The beam bridges two columns of a desktop robot and carries the head's cross slide. Yearly need: 600.

Datum: middle of the rail seat; "ahead" is toward the operator (mm).
- Columns: inner faces 460 apart, from 25 ahead to 71 behind, tops 50 up with 2 mm caps. Each end takes M4 screws 45 up and down, at 15 ahead, 12 and 60 behind, and 4 mm dowels 45 up and down, 4.5 behind.
- Two MGN12 rails, 455 long, 53 apart.
- Belt wheels, 22 across, centred 225 left and right. At the right a 57 mm square motor reaches 67 behind. Wheels and motor run on into openings in the columns.
- The carriage fills 40 up and down as far as 17.9 ahead and 45.5 from 20.5 ahead, and turns outward from 26.5 ahead.
- A cable chain lies on top, level with the caps; its leads come up through the beam.

Load: 13 N m of twist at mid-span. The tool's tip, up to 264 below and 164 ahead, may move 0.02 from it.

Twist decides the section. A closed box behind the rail seat, about 96 x 67 between wall centres, has a torsion constant near 1.9 million mm⁴. Half of 13 N m over 230 mm turns it by 0.03 mrad, or 0.010 mm at the tool's tip, which lies about 330 from the box's middle. An open channel with the same walls has only about 7,700 mm⁴.

A hollow shape with screw ports along it calls for an extrusion, in 6063-T6, sawn to 460. Six M4 ports and two dowel seats serve each end. The side walls are mostly 4 or more and the back is 3, with 5 under the rails. The chamber behind the seat takes the motor with 1 to spare at its back.

Rails need a true bed, so the seat is milled, with a 1.5 shoulder to align one rail. Open notches, 24 wide, let the belt wheels sit 5 from the ends. On top, a 2 mm raised strip brings the chain level with the column caps, and a 16 mm hole through it lets the leads out.

CAD program (build123d, mm):

```python
"""Beam. The solid's origin is the middle of the rail seat, with x to the left, y down and z ahead; so RIGHT cuts to the left, and BACK cuts down.
X_SEAT_Y, BEAM_Z, BEAM_HOLE, CHAIN_X and CHAIN_Y are places in the robot, with x to the right, y to the rear and z up."""

from collections import namedtuple
from build123d import *

DOWN = (0, 0, -1)
LEFT = (-1, 0, 0)
RIGHT = (1, 0, 0)
FRONT = (0, -1, 0)
BACK = (0, 1, 0)
CLEAR = {3: 3.4, 4: 4.5, 5: 5.5, 6: 6.6, 8: 9}
CORE = {3: 2.5, 4: 3.3, 5: 4.2, 6: 5, 8: 6.8}
DRILL_POINT = 0.3  # of its diameter, at 118 degrees
DOWEL_D = 4
DOWEL_L = 10
DOWEL_OUT = 4
DOWEL_SPARE = 1.5
DOWEL_PRESS = DOWEL_D - 0.02
BASE_HALF = 230
BEAM_Z, BEAM_HALF_H = 448, 50
WEB = 5
PLATE_SCREWS = [(x, y) for x in (22, 34) for y in (-12, 12)]
NOTCH_HALF = 12
NOTCH_END = 11
TENSION_SCREWS = (-22, -35)
RAIL_W = 12
RAIL_PITCH = 25
RAIL_FLOAT = 0.5
SHOULDER_H = 1.5
BUFFER_PROUD = 4.5
STROKE, OVERTRAVEL = 400, 2.5  # of X and Y, and what is left at each end
X_SEAT_Y, BEAM_BACK, BEAM_FRONT, BEAM_WALL = -92, -71, 25, 4
BEAM_PORTS = [(y, z) for y in (-45, 45) for z in (-60, -12, 15)]
BEAM_DOWELS = [(-45, -4.5), (45, -4.5)]
X_CARRIAGE_L = 2 * (BASE_HALF - OVERTRAVEL - BUFFER_PROUD) - STROKE
BEAM_HOLE, BEAM_HOLE_D = (-214, -44), 16  # where the Z leads leave the beam's top
HEAD_X = 8
LINK_PITCH = 20
CHAIN_X, CHAIN_Y, CHAIN_PAD = -178, -34, 2
CHAIN_SCREWS = [(LINK_PITCH / 2, y) for y in (-7, 7)]
Slide = namedtuple("Slide", "name frame motor idler carriage length clamp gauge rail rail_at blocks body carrier")
X_AXIS = Slide("X", Plane((0, X_SEAT_Y, BEAM_Z), LEFT, FRONT).location, -225, 225, -HEAD_X, X_CARRIAGE_L, 0, 26.5, 455, 0, (0,), "frame", "head")


def aim(point, way):
    """A place at point, with its z along way."""
    return Plane(Vector(*point), z_dir=way).location


def level(points, z):
    return [(x, y, z) for x, y in points]


def mirrored(half):
    """A symmetric outline from its right half."""
    return half + [(-x, *rest) for x, *rest in reversed(half) if x]


def outline(points):
    """A polygon; a third number rounds that corner."""
    with BuildSketch() as shape:
        Polygon([p[:2] for p in points], align=None)
        for x, y, radius in (p for p in points if len(p) == 3):
            fillet(shape.vertices().sort_by_distance((x, y, 0))[0], radius)
    return shape.sketch


def rectangle(x0, x1, y0, y1, radius=0):
    return outline([(x, y, radius) if radius else (x, y) for x, y in ((x0, y0), (x1, y0), (x1, y1), (x0, y1))])


def prism(sketch, start, end, plane=Plane.XY, mode=Mode.ADD):
    extrude(plane.offset(start) * sketch, end - start, dir=plane.z_dir, mode=mode)


def pegs(points, way, d, length, mode=Mode.ADD):
    with Locations(*[aim(p, way) for p in points]):
        Cylinder(d / 2, length, align=(Align.CENTER, Align.CENTER, Align.MIN), mode=mode)


def holes(points, way, d, depth):
    pegs(points, way, d, depth, Mode.SUBTRACT)


def cones(points, way, d):
    with Locations(*[aim(p, way) for p in points]):
        Cone(d / 2, 0.5, d / 2 - 0.5, align=(Align.CENTER, Align.CENTER, Align.MIN), mode=Mode.SUBTRACT)


def countersunk(points, way, m, depth):
    holes(points, way, CLEAR[m], depth)
    cones(points, way, 2.24 * m)


def pointed_holes(points, way, d, depth):
    """Blind holes that end in the point of a twist drill."""
    holes(points, way, d, depth)
    with Locations(*[aim(Vector(*p) + Vector(way) * depth, way) for p in points]):
        Cone(d / 2, 0, DRILL_POINT * d, align=(Align.CENTER, Align.CENTER, Align.MIN), mode=Mode.SUBTRACT)


def dowel_seats(points, way, inside=DOWEL_L - DOWEL_OUT, cut=holes):
    cut(points, way, DOWEL_PRESS, inside + DOWEL_SPARE)


def rounds(points, d, mode=Mode.ADD):
    with Locations(*points):
        Circle(d / 2, mode=mode)


def tap_ports(ports, m, depth, x0, x1):
    """Threads in both ends of an extrusion's screw ports."""
    holes([(x0, *p) for p in ports], RIGHT, m, depth)
    holes([(x1, *p) for p in ports], LEFT, m, depth)


def rail_holes(axis):
    count = round(axis.rail / RAIL_PITCH)
    return [(k - (count - 1) / 2) * RAIL_PITCH for k in range(count)]


def rail_screws(axis):
    """Every second hole of a long rail takes a screw, counted from both ends."""
    along = rail_holes(axis)
    half = along[:len(along) // 2:2 if len(along) > 8 else 1]
    return [(axis.rail_at + j * x, k * axis.gauge) for k in (-1, 1) for j in (1, -1) for x in half]


def rail_bed(axis):
    """The milled floor that both rails stand on, from one shoulder to the other."""
    return -axis.gauge - RAIL_W / 2 - RAIL_FLOAT, axis.gauge + RAIL_W / 2


def rail_shoulders(axis):
    for y, k in zip(rail_bed(axis), (-1, 1)):
        add(rectangle(y, y + 2 * k, 0, SHOULDER_H))


def notch(end, way, reach):
    """The open notch for a pulley or tension block, reaching past the housing's end."""
    x = end - way * NOTCH_END
    return outline([(x, -NOTCH_HALF, 3.2), (way * reach, -NOTCH_HALF), (way * reach, NOTCH_HALF), (x, NOTCH_HALF, 3.2)])


def tension_slots(axis):
    with BuildSketch() as slots:
        with Locations(*[(axis.idler + x, 0) for x in TENSION_SCREWS]):
            SlotCenterToCenter(4, CLEAR[4])
    return slots.sketch


def drive_seats(axis, half):
    holes(level(rail_screws(axis), 0), DOWN, 3, WEB)
    countersunk([(axis.motor + x, y, 0) for x, y in PLATE_SCREWS], DOWN, 4, WEB)
    prism(notch(axis.idler, 1, half + 1), -WEB, 0, mode=Mode.SUBTRACT)
    prism(tension_slots(axis), -WEB, 0, mode=Mode.SUBTRACT)


def beam_section():
    out, inner = BEAM_HALF_H, BEAM_HALF_H - BEAM_WALL
    with BuildSketch() as section:
        add(outline(mirrored([(out, BEAM_BACK, 0.5), (out, BEAM_FRONT, 2), (inner + 1, BEAM_FRONT, 0.5), (inner + 1, 19), (41.5, 19, 3), (41.5, 11.5, 3), (inner, 11.5, 1), (inner, 0, 1)])))
        add(outline(mirrored([(40, BEAM_BACK + 3, 1), (40, -55, 3), (inner, -55, 1), (inner, -17, 1), (40, -17, 3), (40, -WEB, 1)])), mode=Mode.SUBTRACT)
        add(outline([(1 - out, BEAM_BACK), (-out - CHAIN_PAD, BEAM_BACK, 0.5), (-out - CHAIN_PAD, -36, 0.5), (1 - out, -36)]))  # the chain's bed, level with the column caps
        rail_shoulders(X_AXIS)
        with Locations(*[(k * out, z) for k in (-1, 1) for z in (-24, 6)]):
            Rectangle(2, 3, mode=Mode.SUBTRACT)
        rounds(BEAM_PORTS, CORE[4], Mode.SUBTRACT)
    return section.sketch


top = -BEAM_HALF_H - CHAIN_PAD
with BuildPart() as beam:
    prism(beam_section(), -BASE_HALF, BASE_HALF, Plane.YZ)
    tap_ports(BEAM_PORTS, 4, 14, -BASE_HALF, BASE_HALF)
    for k in (-1, 1):
        dowel_seats([(k * BASE_HALF, *p) for p in BEAM_DOWELS], (-k, 0, 0), cut=pointed_holes)
    drive_seats(X_AXIS, BASE_HALF)
    prism(notch(X_AXIS.motor, -1, BASE_HALF + 1), -WEB, 0, mode=Mode.SUBTRACT)
    holes([(-BEAM_HOLE[0], top, X_SEAT_Y - BEAM_HOLE[1])], BACK, BEAM_HOLE_D, 13)
    holes([(LINK_PITCH - CHAIN_X - x, top, X_SEAT_Y - CHAIN_Y - y) for x, y in CHAIN_SCREWS], BACK, 3, 12)

result = beam.part
```
